This housing joins a robot's forearm to its tilting fork and encloses two mitre gear pairs. Distances are from the wrist centre, where the two axes cross at 90°.

- Forearm: face at 180 mm; twelve M6 screws on a 138 mm circle; 8 mm dowel 68 mm off-axis.
- Bearing quill: 66 mm diameter, in from that face over 96 mm; six M5 screws on 88 mm. Its flange, 108 mm across and 5 thick, lies on the face and centres the forearm.
- Tilt reducer: face at 48 mm on one side; 70 mm pilot; six M10 screws on 98 mm.
- Other side: bearing 45 x 75 x 16 and seal 45 x 75 x 8 mm, ending at 70 mm.
- The fork swings past at 55 mm on the reducer's side and 73 on the other, and round the knuckle at 66 mm from the tilt axis.
- Mitre wheels: 64 mm across in the tilt's pair, 43.5 in the pair that turns the tool.
- A 6 mm gauge pin enters 109 mm along the forearm's axis, on the reducer's side.
- Bending 850 N m at peak. Grease in and out.
- 200 a year.

Two crossing tubes with gears inside make a natural casting: one T-shaped core forms the whole room. I choose A356, because this weight hangs at the end of the arm. Its three ends are faced and bored after casting.

The neck is 90 mm outside and 69 inside at its thinnest. Its section modulus of 46,800 mm³ puts 850 N m at 18 MPa, far below yield. The core, 72 mm across in the knuckle and 69 in the neck, clears the mitre wheels by at least 2.5 mm. The reducer's side grows to a 124 mm boss, for its M10 threads and a face O-ring outside them. On the other side 10.5 mm of wall remains round the bearing, whose seat is bored 0.025 mm under size to hold it.

Four ribs run from the neck into the 156 mm flange. Bosses above and below the neck take M10 x 1 grease plugs, and another takes the gauge pin, ending 3 mm short of the fork.

The part in FreeCAD (millimetres):

```python
"""Wrist housing."""

import math

import FreeCAD as App
import Part
from FreeCAD import Vector


def circle(count, pcd, start=0.0, at=(0, 0)):
    """Points on a bolt circle."""
    turns = [math.radians(start + 360 * k / count) for k in range(count)]
    return tuple((at[0] + pcd / 2 * math.cos(t), at[1] + pcd / 2 * math.sin(t)) for t in turns)


def corners(wide, high, at=(0, 0)):
    return tuple((at[0] + i * wide / 2, at[1] + j * high / 2) for i, j in ((1, 1), (-1, 1), (-1, -1), (1, -1)))


WARM_SEAT = 0.025
STOCK = 3
PITCH = {4: 0.7, 5: 0.8, 6: 1, 10: 1.5}
TAP_DRILL = {4: 3.3, 5: 4.2, 6: 5, 10: 8.5}
B6009_D, B6009_WIDE = 75, 16
KNUCKLE_SEAL_WIDE = 8
DOWEL = (8, 18)
GROOVE_WIDE = 2.7
GROOVE_DEEP = 1.5
FACE_RING = 112
REDUCER_5_CARRIER = (-104, -48)
REDUCER_5_CARRIER_BOLTS = (10, 60, circle(6, 98, 30))  # size, length, points
ZERO_PIN = 6
ZERO_5_R = 109
NOSE_FLANGE = (156, 14)
NECK_END = 180  # from the wrist centre
NOSE_BOLTS = (6, 30, circle(12, 138, 15))
NOSE_DOWEL = (0, -68)
NECK_D, KNUCKLE_D, KNUCKLE_BOSS, KNUCKLE_END, KNUCKLE_BORE, QUILL_D, QUILL_FLANGE = 90, 96, 124, 70, 70, 66, (82, 5)
QUILL_SEAT = 96
QUILL_BOLTS = (5, 16, circle(6, 88))
KNUCKLE_PAD = (34, 18)
KNUCKLE_PAD_AT = (0, 56)
KNUCKLE_PAD_TOP = 53


def spot(axis, at, level):
    """A point from its level along an axis and its two other coordinates."""
    u, v = at
    return Vector(*{"X": (level, u, v), "Y": (u, level, v), "Z": (u, v, level)}[axis[-1]])


def sense(up):
    return -1 if up[0] == "-" else 1


def outward(solid):
    """The solid with its faces pointing out."""
    if solid.Volume < 0:
        solid.reverse()
    return solid


def outline(points):
    """A flat face through points in space."""
    return Part.Face(Part.makePolygon(list(points) + [points[0]]))


def rounded(wide, high, at, level, radius):
    """A level rectangle with round corners."""
    centres = corners(wide - 2 * radius, high - 2 * radius, at)
    arcs = [Part.makeCircle(radius, Vector(x, y, level), Vector(0, 0, 1), 90 * k, 90 * k + 90)
            for k, (x, y) in enumerate(centres)]
    edges = []
    for k in range(4):
        edges.append(Part.makeLine(arcs[k - 1].Vertexes[-1].Point, arcs[k].Vertexes[0].Point))
        edges.append(arcs[k])
    return Part.Wire(edges)


def prism(wide, high, at, start, end, radius, draft):
    """A rounded rectangle drawn along Z, narrowing by the draft."""
    inset = abs(end - start) * math.tan(math.radians(draft))
    foot = rounded(wide, high, at, start, radius)
    top = rounded(wide - 2 * inset, high - 2 * inset, at, end, radius - inset)
    return outward(Part.makeLoft([foot, top], True, True))


def revolved(axis, points, at=(0, 0)):
    """A closed outline of (radius, level) turned about an axis."""
    face = outline([spot(axis, (at[0] + r, at[1]), z) for r, z in points])
    return outward(face.revolve(spot(axis, at, 0), spot(axis, (0, 0), 1), 360))


def rod(axis, d, start, end, at=(0, 0), draft=0):
    """A cylinder between two levels, narrowing by the draft."""
    return revolved(axis, [(0, start), (d / 2, start), (d / 2 - abs(end - start) * math.tan(math.radians(draft)), end), (0, end)], at)


def ridge(axis, base, level, tip):
    """A rib of triangular section that runs out to a point."""
    foot = [spot(axis, at, level) for at in base]
    faces = [outline(foot)] + [outline([foot[k - 1], foot[k], Vector(*tip)]) for k in range(3)]
    return outward(Part.Solid(Part.Shell(faces)))


def round_cut(up, d, top, floor, lead=0):
    """A turned recess with an optional lead-in chamfer."""
    r = d / 2
    points = [(0, top), (r + lead, top), (r, top - sense(up) * lead), (r, floor), (0, floor)]
    return revolved(up, list(dict.fromkeys(points)))


def face_groove(up, d, top):
    return revolved(up, corners(GROOVE_WIDE, GROOVE_DEEP, ((d + GROOVE_WIDE) / 2, top - sense(up) * GROOVE_DEEP / 2)))


def threads(up, points, d, top, deep, fine=0):
    """Tapped holes with their drilled holes below."""
    drill = d - fine if fine else TAP_DRILL[d]
    full = deep + 2 * PITCH[d]
    profile = [(0, 0), (d / 2, 0), (d / 2, deep), (drill / 2, deep), (drill / 2, full), (0, full + 0.3 * drill)]
    return [revolved(up, [(r, top - sense(up) * z) for r, z in profile], point) for point in points]


def tapped(up, bolts, top, grip):
    """Threads for screws that clamp a given thickness."""
    size, length, points = bolts
    return threads(up, points, size, top, round(length - grip + 2 * PITCH[size], 1))


def grease_ports(up, points, top, deep):
    return threads(up, points, 10, top, deep, 1)


def reamed(up, at, d, top, deep):
    full = deep + 0.6
    profile = [(0, 0), (d / 2, 0), (d / 2, full), (0, full + 0.3 * d)]
    return revolved(up, [(r, top - sense(up) * z) for r, z in profile], at)


def zero_hole(up, at, top, deep=10):
    return reamed(up, at, ZERO_PIN, top, deep)


def dowel_hole(up, at, top):
    return reamed(up, at, DOWEL[0], top, DOWEL[1] / 2 + 0.5)


KNUCKLE_FACE, KNUCKLE_BEARING_AT = REDUCER_5_CARRIER[1], KNUCKLE_END - KNUCKLE_SEAL_WIDE - B6009_WIDE
NECK_PORT, NECK_BOSS_TOP = (74, 0), 52


def housing_cuts():
    # -Y: reducer 5 face, pilot, O-ring groove, threads and zeroing pin hole
    cuts = [round_cut("-Y", KNUCKLE_BOSS + 6, KNUCKLE_FACE - STOCK, KNUCKLE_FACE),
            round_cut("-Y", KNUCKLE_BORE, KNUCKLE_FACE, KNUCKLE_FACE + 12, lead=0.5),
            face_groove("-Y", FACE_RING, KNUCKLE_FACE)]
    cuts += tapped("-Y", REDUCER_5_CARRIER_BOLTS, KNUCKLE_FACE, 44)
    cuts.append(zero_hole("-Y", (ZERO_5_R, 0), -NECK_BOSS_TOP))

    # +Y: bearing face, bearing and seal seat
    cuts += [round_cut("+Y", KNUCKLE_D + 4, KNUCKLE_END + STOCK, KNUCKLE_END),
             round_cut("+Y", B6009_D - WARM_SEAT, KNUCKLE_END, KNUCKLE_BEARING_AT, lead=0.5)]

    # +X: flange face, O-ring step, quill bore, flange threads, quill threads and dowel hole
    step = NECK_END - GROOVE_DEEP
    cuts += [round_cut("+X", NOSE_FLANGE[0] + 4, NECK_END + STOCK, NECK_END),
             round_cut("+X", QUILL_D + 2 * GROOVE_WIDE, NECK_END, step),
             round_cut("+X", QUILL_D, step, NECK_END - QUILL_SEAT, lead=0.5)]
    cuts += threads("+X", NOSE_BOLTS[2], NOSE_BOLTS[0], NECK_END, 23)
    cuts += tapped("+X", QUILL_BOLTS, NECK_END, QUILL_FLANGE[1])
    cuts.append(dowel_hole("+X", NOSE_DOWEL, NECK_END))

    # +Z: grease port and dress pack threads
    cuts += grease_ports("+Z", (NECK_PORT,), NECK_BOSS_TOP, 22)
    cuts += threads("+Z", circle(2, 18, 0, KNUCKLE_PAD_AT), 4, KNUCKLE_PAD_TOP, 7)

    # -Z: grease port
    cuts += grease_ports("-Z", (NECK_PORT,), -NECK_BOSS_TOP, 22)
    return cuts


def housing_skin():
    knuckle, neck, flange = KNUCKLE_D / 2, NECK_D / 2, NOSE_FLANGE[0] / 2
    skin = revolved("Y", [(0, KNUCKLE_FACE - STOCK), (KNUCKLE_BOSS / 2, KNUCKLE_FACE - STOCK), (KNUCKLE_BOSS / 2, -27), (knuckle, -14), (knuckle, KNUCKLE_END + STOCK), (0, KNUCKLE_END + STOCK)])
    parts = [revolved("X", [(0, 0), (neck, 0), (neck, 132), (neck + 6, 150), (flange - 14, 160), (flange - 2, 161), (flange, 164), (flange, NECK_END + STOCK), (0, NECK_END + STOCK)])]
    parts += [rod("Z", 30, side * 36, side * NECK_BOSS_TOP, NECK_PORT, 10) for side in (1, -1)]
    parts.append(rod("Y", 20, -36, -NECK_BOSS_TOP, (ZERO_5_R, 0), 10))
    parts.append(prism(*KNUCKLE_PAD, KNUCKLE_PAD_AT, 42, KNUCKLE_PAD_TOP, 7, 5))
    parts.append(ridge("Y", ((-18, knuckle - 6), (18, knuckle - 6), (0, KNUCKLE_BOSS / 2 - 2)), -28, (0, 44, knuckle - 0.5)))  # a rib runs out from the boss
    rib = ridge("X", ((neck - 6, -18), (neck - 6, 18), (neck + 20, 0)), 162, (86, neck - 0.5, 0))
    parts += [rib.rotated(Vector(0, 0, 0), Vector(1, 0, 0), turn) for turn in (0, 90, 180, 270)]  # ribs into the flange
    return skin.multiFuse(parts).removeSplitter()


def housing_room():
    knuckle_room = revolved("Y", [(0, -60), (32, -60), (32, -39), (36, -37), (36, 38), (34.5, 41), (34.5, 85), (0, 85)])
    neck_room = revolved("X", [(0, 0), (34.5, 0), (34.5, NECK_END - QUILL_SEAT), (30, NECK_END - QUILL_SEAT + 4), (30, NECK_END + 15), (0, NECK_END + 15)])
    return knuckle_room.fuse(neck_room).removeSplitter()


housing = housing_skin().cut(housing_room()).removeSplitter()
housing = housing.cut(housing_cuts()).removeSplitter()

result = housing
Part.show(result)
```
